The top of an iron's handle is open between two rails, and this part closes it and forms the upper surface under the palm. Positions are from the sole's nose and face. The opening's edge starts at 92 mm, 108 mm up, climbs to 130 mm up and runs back to 208 mm, 136 mm up; both ends then rise to the top of the handle, leaning 13 and 19 degrees toward the heel. The outer surface must continue the handle's skin.

The rails' inner faces are about 29 mm apart at the front and 27 mm at the rear. At each end the handle has an 8 mm wide ledge to hold on to, at 97 mm (129 mm up) and 211 mm (142 mm up). The palm presses the part down and pushes it sideways for hours, and no fastener may show. Annual quantity: 300,000.

The palm presses the cap onto the rails, so its fastening only has to stop it from lifting or shifting. A snap fit does that with nothing visible. PP suits it: it is cheap, and hooks with long enough arms bend in it without cracking.

The cap is a 2.2 mm shell that follows the handle's skin, with a 0.1 mm gap at the seam. A hook at each end, 6 mm wide, catches about 0.6 mm under the handle's ledge.

The hooks need long arms to snap in. With barbs right under the ledges as given, only about 0.6 mm of arm at the front and 1 mm at the rear would stand free of the shell. Even at the rear, where the barb's crest would be 1.6 mm from the shell, giving way by 0.6 mm would strain the 1.4 mm thick arm by 1.5 x 1.4 x 0.6 / 1.6² = 49%, and PP bears about 8% once. The barbs therefore sit 5 mm lower. The arms bend over at least 6.2 mm, at 1.5 x 1.4 x 0.6 / 6.2² = 3.3%.

The handle's designer is asked to extend both ledges 5 mm down to meet the barbs, to 96 mm (124 mm up) and 209 mm (137 mm up). Their edges should run straight down beside the arms, at the same lean and 0.1 mm clear of them. Without this the cap could lift by 5 mm before the barbs catch.

Hooks alone would let the long edges creep sideways. Two cross webs, 1.2 mm thick, therefore reach 3 mm down between the rails, near the front and rear. They have 0.2 mm of play on each side and 1 mm chamfers that lead them in.

Both ends of the opening lean toward the heel, so the cap goes on along a line that leans 14 degrees the same way. It leaves the injection mould along the same line. The barbs stand outside the outline, so no slides are needed.

CAD program (CadQuery, mm):

```python
"""Grip cap."""

import math
import cadquery as cq

X, Y, Z = cq.Vector(1, 0, 0), cq.Vector(0, 1, 0), cq.Vector(0, 0, 1)
WALL = 2.2
GAP = 0.1
BARB = 0.6
FOOT_RING = [(-1, 0), (2.5, 4), (13, 12.5), (33, 26), (55, 37.5), (83, 47.5), (117, 55), (157, 58), (202, 54.5), (250, 46), (291, 37), (302, 21), (303, 0)]
CREASE = [(-1.5, 0, 4), (2, 4.5, 4), (12.5, 13, 4), (32.5, 26.5, 5.5), (55, 39, 14), (83, 50, 29), (117, 58, 40.5),
          (157, 61.5, 49), (202, 60, 56), (244, 55, 61.5), (271.5, 47, 63), (280, 27, 63), (281, 0, 63)]
BLUNT = (0, 0.44, 0.8, 0.96, 1, 1, 1, 1, 1, 1, 0.9, 0.55, 0)
IRON_ROWS = [  # nose x, z, heel x, z, half width, rise at the middle, bluntness
    (15, 26, 276.5, 73, 56.5, 8, 0.05), (31.5, 46.5, 271.5, 84, 45, 6, 0.25), (45, 55, 267, 94, 35, 4, 0.4), (60, 71, 263, 104, 27, 3, 0.55),
    (72, 89, 258.5, 115, 21.5, 3, 0.75), (79, 104, 254.5, 125, 18.5, 3, 0.9), (84, 119, 251, 134, 16.7, 3.3, 1), (86.7, 127, 249, 142, 12.7, 3.3, 1),
    (88.5, 129.8, 247.5, 145.7, 7, 3.3, 1), (91.5, 131, 246, 146.8, 2, 3.3, 1)]
CAP = [(102.5, 152), (92, 108, 6.5), (104.5, 108.7, 10), (130, 130, 45), (208.5, 135.8, 7), (214, 152)]
CAP_LEAN = 14
CAP_UP = X * math.sin(math.radians(CAP_LEAN)) + Z * math.cos(math.radians(CAP_LEAN))
CAP_ALONG = Y.cross(CAP_UP)
CAP_WEBS = [(101, 108.5), (196, 134.9)]
WEB_T = 1.2
WEB_FOOT = 3


def side_view(corners):
    """A closed side outline of lines and arcs, in order, through corners (x, z, radius); the first one is sharp."""
    view = cq.Workplane("XZ").moveTo(*corners[0])
    for k in range(1, len(corners)):
        x, z, *r = corners[k]
        if not r:
            view = view.lineTo(x, z)
            continue
        at, r = cq.Vector(x, z), r[0]
        a, b = ((cq.Vector(*corners[i % len(corners)][:2]) - at).normalized() for i in (k - 1, k + 1))
        half = a.getAngle(b) / 2
        start, end = at + a * (r / math.tan(half)), at + b * (r / math.tan(half))
        middle = at + (a + b).normalized() * (r / math.sin(half) - r)
        view = view.lineTo(start.x, start.y).threePointArc((middle.x, middle.y), (end.x, end.y))
    return view.close()


def inset(rings, depth):
    """The rings of a skin, moved square to it."""
    rings, moved = [[cq.Vector(*p) for p in ring] for ring in rings], []

    def heading(a, p, b):
        return sum((v.normalized() for v in (p - a, b - p) if v.Length), cq.Vector())

    for i, ring in enumerate(rings):
        before, after = ring[1], ring[-2]
        row = [cq.Vector(before.x, -before.y, before.z), *ring, cq.Vector(after.x, -after.y, after.z)]
        below, above = rings[max(i - 1, 0)], rings[min(i + 1, len(rings) - 1)]
        moved.append([p + heading(*row[j:j + 3]).cross(heading(below[j], p, above[j])).normalized() * depth for j, p in enumerate(ring)])
    return moved


def evened(rings, count):
    """Rings at even steps along splines through the given ones: a loft through uneven rings bulges."""
    ribs = [cq.Edge.makeSpline(list(points)) for points in zip(*rings)]
    return [[rib.positionAt(k / count) for rib in ribs] for k in range(count + 1)]


def mirrored(ring):
    half = cq.Edge.makeSpline(ring, [Y * (ring[1].y * 1.05), Y * (ring[-2].y * -1.05)], parameters=list(range(len(ring))), scale=False)
    return half, half.mirror("XZ")


def hull(rings):
    """A solid lofted smoothly through rings."""
    curves = [mirrored(ring) for ring in rings]
    faces = [cq.Face.makeRuledSurface(*curves[0]), cq.Face.makeRuledSurface(*curves[-1])]
    for side in zip(*curves):
        faces += cq.Solid.makeLoft([cq.Wire.assembleEdges([edge]) for edge in side]).Faces()
    return cq.Workplane(obj=cq.Solid.makeSolid(cq.Shell.makeShell(faces)))


def iron_form(depth=0):
    """The iron's skin above its crease, or the room at a depth inside it."""
    stations = [(x - CREASE[0][0]) / (CREASE[-1][0] - CREASE[0][0]) for x, _, _ in CREASE]
    widest = max(y for _, y, _ in CREASE)
    rings = [[(x, y, 0) for x, y in FOOT_RING], CREASE]
    for x0, z0, x1, z1, half, rise, blunt in IRON_ROWS:
        rings.append([(x0 + (x1 - x0) * t, half * (c[1] / widest * (1 - blunt) + b * blunt), z0 + (z1 - z0) * t + 4 * rise * t * (1 - t))
                      for t, c, b in zip(stations, CREASE, BLUNT)])
    return hull(evened(inset(rings, depth)[1:], 24))


def flank(form, x, z):
    """The half width of a form at a point of its side view."""
    line = cq.Edge.makeLine(cq.Vector(x, 0, z), cq.Vector(x, 100, z))
    return max(v.Y for v in line.intersect(form.val()).Vertices())


def hook(at, out, down, length, root):
    """A snap hook whose barb catches at a point, facing out, on an arm that runs down."""
    shape = [(0, -root), (0, 0), (BARB + GAP, 0), (BARB + GAP, 0.6), (-0.2, 2.6), (-1.4, 2.6), (-1.4, -root)]
    return cq.Workplane(cq.Plane(at, out, out.cross(down))).polyline(shape).close().extrude(length / 2, both=True)


room = iron_form(WALL)
cavity = room
feet = []
for x, z in CAP_WEBS:  # each web's chamfered foot stands between the handle's rails, and holds the cap sideways
    plane = cq.Plane((x, 0, z), CAP_ALONG, CAP_UP)
    web = cq.Workplane(plane).workplane(offset=-WEB_FOOT).rect(WEB_T, 50).extrude(40, taper=-0.5)
    cavity = cavity.cut(web)
    foot = (
        cq.Workplane(plane)
        .box(2 * WEB_T, 2 * (flank(room, x, z) - 2 * GAP), 2 * WEB_FOOT)
        .edges(cq.selectors.ParallelDirSelector(CAP_ALONG))
        .chamfer(1)
    )
    feet.append(foot.intersect(web))

cap = iron_form().intersect(side_view(CAP).offset2D(-GAP, "intersection").extrude(100, both=True))
cap = cap.cut(cavity)
for foot in feet:
    cap = cap.union(foot)
for x, z, s in ((95.99, 124.45, -1), (209.39, 137.35, 1)):  # well below the shell, so that the arms can bend
    cap = cap.union(hook(cq.Vector(x, 0, z), CAP_ALONG * s, CAP_UP * -1, 6, 7))

result = cap
```
